Millimetres; origin on the ground midway between the arm pivots, y to the nose, z up.

- Upper body half of a 53 g folding quadcopter, with its power button. 200,000 a year.
- Lower shell: y −38.8 to 41.4, waist 31.6 wide. Joint at z 18.6, 21.3 from y 32, 23.6 from y 40. Posts, 4 across, at (±22.4, ±27.4), end at z 21 and take 1.7 x 6 screws.
- Arms, 7.5 wide, notched for the stop's heel from 4.2 off the pivot and above z 18.4, swing at z 16.5 to 20.4 and stop here when open, 31° off sideways. Landing lifts each ear's rim, 5.6 from the pivot, with 15 N.
- Lamps, 3 across: (±14.6, 35.8, 21.3), 45° outward.
- Circuit board, top z 22.1: hold down at (±13, −11) and (0, 27). Switch plunger: (0, 2.6), z 23.7.
- Battery, 23 wide, top z 20.75, enters from the tail. Hold down at (0, 17.8), through the board's 2.4 hole, and at y −24.8.
- Rotor blades: above z 29.

The shell must clamp four pivots, keep the insides down and give a button, all without extra pieces. Moulded ABS with 1.0 mm walls does this in one shot.

Each ear has a boss round the post. The screw head sits on 1.0 mm of plastic above the post's end, so the screw clamps the shell and not the arm. Two ribs, 40° to either side of the open arm, tie the ear's rim to the boss, because the landing load arrives at the rim. A block with a heel stops the open arm.

The button is a round tongue, 6.5 mm across, cut free by a 0.7 mm slot and left on a neck toward the tail. Its pin ends 0.2 mm above the plunger, under the free edge, which moves furthest. A sunk ring and bar let a finger find it.

Pins hold down the board's rear corners and front edge. A longer pin and a cross rib stand just above the battery. The tail is open, 26 mm wide, to let the battery in.

The part in build123d (millimetres):

```python
"""Top shell."""

import math
from functools import cache
from build123d import *

WALL = 1.0
FLOOR = 1.2  # thickness of the cross rib above the battery
RIB = 1.0
DRAFT = 1.0
FINE_DRAFT = 0.6
SHUT_OFF = 3  # the lean of an opening's edge, where the mould's halves shut on each other
PLAY = 0.1  # a side, in running fits
TOUCH = 0.02  # at stops
PIVOT_X, PIVOT_Y = 22.4, 27.4
ARM_SWEEP = 31  # from straight sideways
FRONT_FOLD, REAR_FOLD = 114, 124  # how far the front and rear arms turn from open to folded
CORNERS = {"front right": (1, 1), "front left": (-1, 1), "rear left": (-1, -1), "rear right": (1, -1)}
NOSE_Y = 41.4
NOSE_CORNER = (9.8, 40.6)
CHEEK_CORNER = (18, 32.5)
SHOULDER_CORNER = (19.2, 13.3)
SHOULDER_ROOT = (12.3, 4.6)
WAIST = 15.8  # half width
HIP, HIP_Y, WAIST_REAR = 18.6, -27.6, -19.5
TAIL_Y, TAIL_BOW, TAIL_R = -38.8, 2.2, 10
BELLY_END = 28
BELLY_SEAM = 9.9
SEAM, CHEEK_SEAM, NOSE_SEAM = 18.6, 21.3, 23.6
SEAM_LINE = ((31.8, SEAM), (32.1, CHEEK_SEAM), (38.5, CHEEK_SEAM), (40.2, NOSE_SEAM))  # y, z
LEDGE = 24.2
LEDGE_ROWS = (  # the rounded ledge round waist and tail: z, and how far waist, hips and tail have drawn in
    (23, 0.1, 0.7, 0.8), (23.8, 0.3, 1.1, 1.1), (24.4, 1.0, 2.1, 1.7), (24.9, 2.2, 3.9, 2.7), (25.4, 3.9, 6.4, 4.2),
)
TAIL_SLOT, TAIL_SLOT_TOP, TAIL_SLOT_R = 13, 21, 1.2  # half width, height and corner of the way in for the battery
CROWN, CROWN_Y, ARCH_R, CAMBER_R = 28.6, -2, 300, 120
SPINE_FRONT, SPINE_WAIST, SPINE_REAR = (13.6, 12), (13.4, -10), (12.3, -34.4)
SPINE_FOOT, SPINE_END, SPINE_R, SPINE_SLOPE, SPINE_EDGE_R = 25.2, -35.8, 3, 32, 1
ROOF_ROWS = (  # y, half width of the spine, x of the ridge, its height over the spine's edge, x and z of the shoulder's edge
    (-42, 13.2, 14.2, -0.2, 18.4, 23.6),
    (-28, 13.2, 14.2, -0.2, 18.4, 24.9),
    (-14, 13.0, 14.0, -0.2, 18.3, 25.7),
    (0, 12.4, 13.4, -0.2, 18.2, 26.0),
    (14, 11.4, 12.7, -0.1, 17.9, 25.8),
    (28, 10.0, 11.8, 0.3, 17.0, 25.4),
    (42, 8.4, 10.9, 0.8, 16.0, 25.0),
)
SHOULDER_ROLL = (2.0, 3.0)  # width and drop of the shoulder's rounded edge
NOSE_EDGE_R = 0.5
ROOF_COVE_R = 0.4  # inside, where the roof meets the walls
BUTTON_AT = (0, 0.3)
BUTTON_D, BUTTON_NECK, BUTTON_REACH, BUTTON_SLOT = 6.5, 3.4, 4.9, 0.7
SYMBOL_D, SYMBOL_STROKE, SYMBOL_GAP, SYMBOL_DEPTH = 4.5, 0.6, 1.9, 0.25
BUTTON_PIN_D, BUTTON_GAP = 1.5, 0.2
SWITCH_AT = (0, 2.6)  # under the button's free edge, which moves furthest
EAR_R, EAR_FLAT_R = 5.6, 2.9
EAR_EAVE = 22.9
EAR_TOP = 24.4
EAR_REACH = {1: 9, -1: 12}  # into the body, front and rear
EAR_EDGE_R = 0.8
FORK_BOTTOM, FORK_TOP = 16.5, 20.4
POST_D, POST_TOP = 4, 21
THRUST_D = 5.8
PIVOT_SCREW = 1.7
PIVOT_SEAT, PIVOT_SINK_D = 22, 3.5
EAR_RIBS = (-40, 40)  # their angles from the open arm
STOP_START, HEEL_R = 0.8, 4.4  # the open arm's stop in the top shell: where its block begins, and how far in its heel reaches
BEAM_WIDTH = 7.5
LAMP_AT, LAMP_HEADING = (14.6, 35.8), 45
LAMP_D = 3
LAMP_LENGTH = 5.2
LAMP_FLANGE = 1
LAMP_PROUD, LAMP_RING_D, LAMP_RING = 1.1, 6.2, 0.2
PACK_TOP = TAIL_SLOT_TOP - 0.25
HOLD_RIB_Y = -24.8
HOLD_RIB_LENGTH = 16
HOLD_PIN_AT = (0, 17.8)
HOLD_PIN_D = 2
HOLD_PIN_GAP = 0.15
BOARD_THICK = 0.8
BOARD_Z = 21.3
BOARD_TOP = BOARD_Z + BOARD_THICK
BOARD_TAB_Y = 27
BOARD_PIN_AT = (13, -11)
HOLD_DOWN_D = 2.2
SWITCH_HEIGHT = 1.6
LOW = (Align.CENTER, Align.CENTER, Align.MIN)
BIG = 120


def tan(degrees):
    return math.tan(math.radians(degrees))


def polar(radius, degrees):
    return Vector(radius * math.cos(math.radians(degrees)), radius * math.sin(math.radians(degrees)))


def both_sides(points):
    return [(side * x, *rest) for x, *rest in points for side in (1, -1)]


def mirrored(points):
    return [*points, *[(-x, y) for x, y in reversed(points)]]


def arm_place(corner):
    """On the pivot, with x along the open arm."""
    side, end = CORNERS[corner]
    heading = end * ARM_SWEEP if side > 0 else 180 - end * ARM_SWEEP
    return Location((side * PIVOT_X, end * PIVOT_Y, 0), (0, 0, heading))


def fold_angle(corner):
    """Each arm folds toward the waist."""
    side, end = CORNERS[corner]
    return -side * end * (FRONT_FOLD if end > 0 else REAR_FOLD)


def lamp_place(side):
    """On the cheek, with z along the lamp and y up."""
    way = polar(1, 90 - side * LAMP_HEADING)
    return Plane((side * LAMP_AT[0], LAMP_AT[1], CHEEK_SEAM), x_dir=(-way.Y, way.X, 0), z_dir=way).location


def drafted(outline, start, end, inset=0, draft=DRAFT):
    """A prism from the level start to the level end, toward which it narrows."""
    with BuildSketch() as plan:
        add(outline)
        if inset:
            offset(amount=-inset, kind=Kind.INTERSECTION)
    with BuildPart() as prism:
        with BuildSketch(Plane((0, 0, start), x_dir=(1, 0, 0), z_dir=(0, 0, end - start))):
            add(plan.sketch if end > start else plan.sketch.mirror(Plane.XZ))
        extrude(amount=abs(end - start), taper=draft)
    return prism.part


def panel(x0, x1, y0, y1, radius=0):
    with BuildSketch() as plan:
        with Locations(((x0 + x1) / 2, (y0 + y1) / 2)):
            Rectangle(abs(x1 - x0), abs(y1 - y0))
        if radius:
            fillet(plan.vertices(), radius)
    return plan.sketch


def pillar(diameter, start, end, draft=FINE_DRAFT):
    """A round boss or core pin on the z axis, of that diameter at start, narrowing toward end."""
    with BuildPart() as boss:
        with BuildSketch(Plane.XZ):
            Polygon((0, start), (diameter / 2, start), (diameter / 2 - abs(end - start) * tan(draft), end), (0, end), align=None)
        revolve(axis=Axis.Z)
    return boss.part


def across(profile, width=BIG):
    """A side profile (y, z), drawn across the craft."""
    with BuildPart() as bar:
        with BuildSketch(Plane.YZ):
            Polygon(*profile, align=None)
        extrude(amount=width / 2, both=True)
    return bar.part


def head_plan():
    with BuildSketch() as plan:
        with BuildLine():
            Polyline(mirrored((NOSE_CORNER, CHEEK_CORNER, SHOULDER_CORNER, SHOULDER_ROOT))[::-1])
            ThreePointArc(NOSE_CORNER, (0, NOSE_Y), (-NOSE_CORNER[0], NOSE_CORNER[1]))
        make_face()
    return plan.sketch


def tail_plan(front, hip=HIP, tail=TAIL_Y):
    """The tail and hips, and the flanks that run forward from them."""
    corner = (hip, tail + TAIL_BOW * (hip / HIP) ** 2)
    with BuildSketch() as plan:
        with BuildLine():
            Polyline(mirrored((corner, (hip, HIP_Y), *front)))
            ThreePointArc((-corner[0], corner[1]), (0, tail), corner)
        make_face()
        fillet(plan.vertices().group_by(Axis.Y)[0], TAIL_R - HIP + hip)
    return plan.sketch


def deck(inset):
    """Waist and tail of the top shell, up to the foot of the spine."""
    plans = []
    for k, (z, waist, hip, tail) in enumerate(((SEAM, 0, 0, 0), *LEDGE_ROWS)):
        lean = math.radians((0, 8, 35, 60, 70, 75)[k])
        side, down = inset * math.cos(lean), inset * math.sin(lean) if k else inset
        flank = WAIST - waist - side
        plans.append(Pos(0, 0, z - down) * tail_plan(((flank, WAIST_REAR), (flank, SHOULDER_CORNER[1] + 2)), HIP - hip - side, TAIL_Y + tail + side))
    with BuildPart() as block:
        loft(plans[:2], ruled=True)
        loft(plans[1:])
    return block.part


def spine(inset):
    """The spine's sloping flanks, from the ledge up past the roof."""
    with BuildPart() as block:
        for z in (LEDGE - inset, CROWN + 0.3):
            lean = (z - SPINE_FOOT) * tan(SPINE_SLOPE) + 1.35 * inset
            rear = (SPINE_REAR[0] - lean, SPINE_REAR[1] + lean)
            with BuildSketch(Plane.XY.offset(z)) as plan:
                with BuildLine():
                    for side in (1, -1):
                        ThreePointArc(*[(side * (x - lean), y) for x, y in (SPINE_FRONT, SPINE_WAIST)], (side * rear[0], rear[1]))
                    Line(*both_sides([(SPINE_FRONT[0] - lean, SPINE_FRONT[1])]))
                    ThreePointArc(rear, (0, SPINE_END + lean), (-rear[0], rear[1]))
                make_face()
                fillet(plan.vertices().group_by(Axis.Y)[0], SPINE_R - lean / 2)
        loft(ruled=True)
    return block.part


def ear_plan(end, inset):
    with BuildSketch() as plan:
        Circle(EAR_R)
        Rectangle(EAR_REACH[end] + inset, 2 * EAR_R, align=(Align.MAX, Align.CENTER))
    return plan.sketch


def crown(y):
    return CROWN - (y - CROWN_Y) ** 2 / (2 * ARCH_R)


def under_roof(inset):
    with BuildPart() as roof:
        for y, half, ridge, rise, edge_x, edge_z in ROOF_ROWS:
            top = crown(y) - inset
            spine_z = top - half**2 / (2 * CAMBER_R)
            edge = (edge_x - 0.7 * inset, edge_z - 0.9 * inset)
            foot = (edge[0] + SHOULDER_ROLL[0], edge[1] - SHOULDER_ROLL[1])
            with BuildSketch(Plane.XZ.offset(-y)):
                with BuildLine():
                    ThreePointArc((-half, spine_z), (0, top), (half, spine_z))
                    for side in (1, -1):
                        slope = Line((side * ridge, spine_z + rise), (side * edge[0], edge[1]))
                        TangentArc(slope @ 0, (side * half, spine_z), tangent=-(slope % 0))
                        TangentArc(slope @ 1, (side * foot[0], foot[1]), tangent=slope % 1)
                    Polyline(mirrored((foot, (foot[0] + 2, BELLY_SEAM))))
                make_face()
        loft()
    return roof.part


def under_seam():
    """The seam between the shells is level, and steps up to the lamps and again to the nose."""
    with BuildPart() as block:
        Box(BIG, BIG, SEAM, align=LOW)
        half = CHEEK_CORNER[0] + 0.3
        add(across(((BIG / 2, SEAM), (BIG / 2, NOSE_SEAM), *SEAM_LINE[::-1])) & drafted(panel(-half, half, 0, BIG / 2), SEAM, NOSE_SEAM, draft=SHUT_OFF))
    return block.part


def fork_window(corner, grow=0):
    """What the arm sweeps; its two ends are the stops."""
    fold = fold_angle(corner)
    way, half, reach = math.copysign(1, fold), BEAM_WIDTH / 2 + TOUCH + grow, 2 * EAR_R + 1
    opened, folded = polar(half, -way * 90), polar(half, fold + way * 90)
    with BuildPart() as window:
        with BuildSketch(Plane.XY.offset(FORK_BOTTOM)):
            Polygon(opened, opened + polar(reach, 0), polar(reach + 2, fold / 3), polar(reach + 2, 2 * fold / 3), folded + polar(reach, fold), folded, align=None)
        extrude(amount=FORK_TOP - FORK_BOTTOM)
    return window.part.moved(arm_place(corner))


def heel(grow=0):
    """Its face is square to the ear's wall, so that a push on the open arm runs along the wall. With grow, the arm's notch for it."""
    flank = BEAM_WIDTH / 2 + TOUCH
    angle = math.degrees(math.asin(flank / EAR_R))
    with BuildSketch() as plan:
        Polygon((0, 0), polar(EAR_R + grow - 0.1, angle), polar(EAR_R + grow - 0.1, angle + 25), align=None)
        Circle(HEEL_R - grow, mode=Mode.SUBTRACT)
    return drafted(plan.sketch, FORK_TOP + grow, SEAM - grow, draft=0).rotate(Axis.Z, -math.degrees(TOUCH / EAR_R) if grow else 0)


def ear_ribs(start, end):
    """They tie an ear's rim, on which the arm bears, to its boss."""
    with BuildPart() as ribs:
        with Locations(*[Rot(0, 0, angle) for angle in EAR_RIBS]):
            add(drafted(panel(POST_D / 2, EAR_R - WALL / 2, -RIB / 2 - 0.05, RIB / 2 + 0.05), start, end))
    return ribs.part


def roof_room(block, inset):
    """The room that a block keeps under the roof, with its upper edges rounded."""
    with BuildPart() as room:
        add(block)
        add(under_roof(inset), mode=Mode.INTERSECT)
        roof = [face for face in room.faces() if face.normal_at().Z > math.cos(math.radians(45))]
        rim = [edge for face in roof for edge in face.edges()]
        fillet([edge for edge in rim if rim.count(edge) == 1], ROOF_COVE_R)
    return room.part


@cache
def top_body(inset):
    """The top shell as one solid; with an inset, the room inside it."""
    base = SEAM - inset
    grow = inset * (1 - tan(DRAFT))
    with BuildPart() as body:
        for block in (drafted(head_plan(), base, CROWN + 1, grow), spine(inset)):
            add(roof_room(block, inset) if inset == WALL else block)
        if inset < WALL:
            add(under_roof(inset), mode=Mode.INTERSECT)
        if not inset:
            fillet([e for e in body.edges() if e.bounding_box().min.Z > CHEEK_SEAM and e.bounding_box().min.Y > CHEEK_CORNER[1] - 0.5], NOSE_EDGE_R)
            fillet([e for e in body.edges() if e.bounding_box().min.Z > SPINE_FOOT + 1 and e.bounding_box().min.Y < SPINE_WAIST[1]], SPINE_EDGE_R)
        add(deck(inset))
        for corner, (side, end) in CORNERS.items():
            eave = EAR_EAVE - 0.55 * inset
            with BuildPart(mode=Mode.PRIVATE) as ear:
                add(drafted(ear_plan(end, inset), base, eave, grow))
                extrude(ear.faces().sort_by(Axis.Z)[-1], EAR_TOP - inset - eave, taper=math.degrees(math.atan2(EAR_R - EAR_FLAT_R, EAR_TOP - EAR_EAVE)))
                fillet([e for e in ear.edges().filter_by(Plane.XY) if e.center().Z > base and e.center().X > EAR_R - EAR_FLAT_R - EAR_REACH[end] + 0.1], WALL / 2 if inset else EAR_EDGE_R)
            add(ear.part.moved(arm_place(corner)))
    return body.part


def lamp_seats(grow=0):
    with BuildPart() as seats:
        with Locations(*[lamp_place(side) * Pos(0, 0, LAMP_PROUD - LAMP_LENGTH + LAMP_FLANGE - PLAY) for side in (1, -1)]):
            Cylinder(LAMP_D / 2 + PLAY + grow, LAMP_LENGTH, align=LOW)
    return seats.part


def lamp_rings():
    with BuildPart() as rings:
        with Locations(*[lamp_place(side) * Pos(0, 0, -WALL / 2) for side in (1, -1)]):
            Cylinder(LAMP_RING_D / 2, WALL / 2 + LAMP_RING, align=LOW)
    return rings.part


def tail_slot():
    with BuildPart() as slot:
        add(drafted(panel(-TAIL_SLOT, TAIL_SLOT, TAIL_Y - 3, -BELLY_END - 4), SEAM - 1, TAIL_SLOT_TOP))
        fillet(slot.edges().filter_by(Axis.Y).group_by(Axis.Z)[-1], TAIL_SLOT_R)
    return slot.part


def pivot_sinks():
    """The sunk seats and clearance holes of the pivot screws."""
    with BuildPart() as sinks:
        with Locations(*[arm_place(corner) for corner in CORNERS]):
            add(pillar(PIVOT_SINK_D, EAR_TOP + 1, PIVOT_SEAT, DRAFT))
            add(pillar(PIVOT_SCREW + 2 * PLAY, PIVOT_SEAT, POST_TOP, 0))
    return sinks.part


def button_cuts():
    """The slot that frees the button, and the sunk ring and bar by which a finger finds it."""
    stem = (Align.CENTER, Align.MAX)
    with BuildPart() as cuts:
        with BuildSketch(Plane.XY.offset(CROWN - 2 * WALL)) as slot:
            Circle(BUTTON_D / 2 + BUTTON_SLOT)
            Rectangle(BUTTON_NECK + 2 * BUTTON_SLOT, BUTTON_REACH, align=stem)
            Circle(BUTTON_D / 2, mode=Mode.SUBTRACT)
            Rectangle(BUTTON_NECK, BUTTON_REACH, align=stem, mode=Mode.SUBTRACT)
            fillet([v for v in slot.vertices() if v.Y < -1], 0.3)
        extrude(amount=3 * WALL)
        with BuildSketch(Plane.XY.offset(CROWN - SYMBOL_DEPTH)):
            Circle(SYMBOL_D / 2)
            Circle(SYMBOL_D / 2 - SYMBOL_STROKE, mode=Mode.SUBTRACT)
            Rectangle(SYMBOL_GAP, SYMBOL_D, align=stem, mode=Mode.SUBTRACT)
            SlotCenterPoint((0, -1.2), (0, 0), SYMBOL_STROKE)
        extrude(amount=WALL)
    return cuts.part.moved(Location(BUTTON_AT))


def top_fittings():
    """What hangs inside the top shell."""
    with BuildPart() as fittings:
        with Locations(*[arm_place(corner) for corner in CORNERS]):
            add(pillar(THRUST_D, EAR_TOP, FORK_TOP))
            add(ear_ribs(EAR_TOP, FORK_TOP))
            add(pillar(POST_D + PLAY, FORK_TOP, POST_TOP, 0), mode=Mode.SUBTRACT)
        for corner in CORNERS:  # the block that stops the open arm
            way = math.copysign(1, fold_angle(corner))
            add(drafted(panel(STOP_START, EAR_R, -way * (BEAM_WIDTH / 2 - PLAY), -way * EAR_R), EAR_TOP, SEAM, draft=FINE_DRAFT).moved(arm_place(corner)))
        with Locations(BUTTON_AT):  # the button's pad
            add(pillar(BUTTON_D - 1, CROWN, CROWN - WALL - SYMBOL_DEPTH, DRAFT))
        with Locations(SWITCH_AT):  # and its pin
            add(pillar(BUTTON_PIN_D, CROWN, BOARD_TOP + SWITCH_HEIGHT + BUTTON_GAP, DRAFT))
        with Locations(*both_sides([BOARD_PIN_AT])):  # hold the board's rear corners down
            add(pillar(HOLD_DOWN_D, LEDGE + 2, BOARD_TOP + 0.05))
        with Locations((0, BOARD_TAB_Y)):  # and its front edge, over the battery's plug
            add(pillar(HOLD_DOWN_D, CROWN, BOARD_TOP + 0.05))
        with BuildPart(mode=Mode.PRIVATE) as pin:  # the pack's nose slides under it before the contacts meet
            add(pillar(HOLD_PIN_D, CROWN, PACK_TOP + HOLD_PIN_GAP))
            chamfer(pin.edges().sort_by(Axis.Z)[0], 0.4)
        add(pin.part.moved(Location(HOLD_PIN_AT)))
        add(drafted(panel(-HOLD_RIB_LENGTH / 2, HOLD_RIB_LENGTH / 2, HOLD_RIB_Y - FLOOR / 2, HOLD_RIB_Y + FLOOR / 2), CROWN, TAIL_SLOT_TOP, draft=FINE_DRAFT))  # holds the pack's tail down
        add(top_body(WALL / 2), mode=Mode.INTERSECT)
    return fittings.part


with BuildPart() as shell:
    add(top_body(0))
    add(lamp_rings())
    add(top_body(WALL), mode=Mode.SUBTRACT)
    add(top_fittings())
    add(under_seam(), mode=Mode.SUBTRACT)
    add([fork_window(corner) for corner in CORNERS], mode=Mode.SUBTRACT)
    add([(heel() if fold_angle(corner) < 0 else heel().mirror(Plane.XZ)).moved(arm_place(corner)) for corner in CORNERS])
    add([tail_slot(), lamp_seats(), pivot_sinks(), button_cuts()], mode=Mode.SUBTRACT)

result = shell.part
```
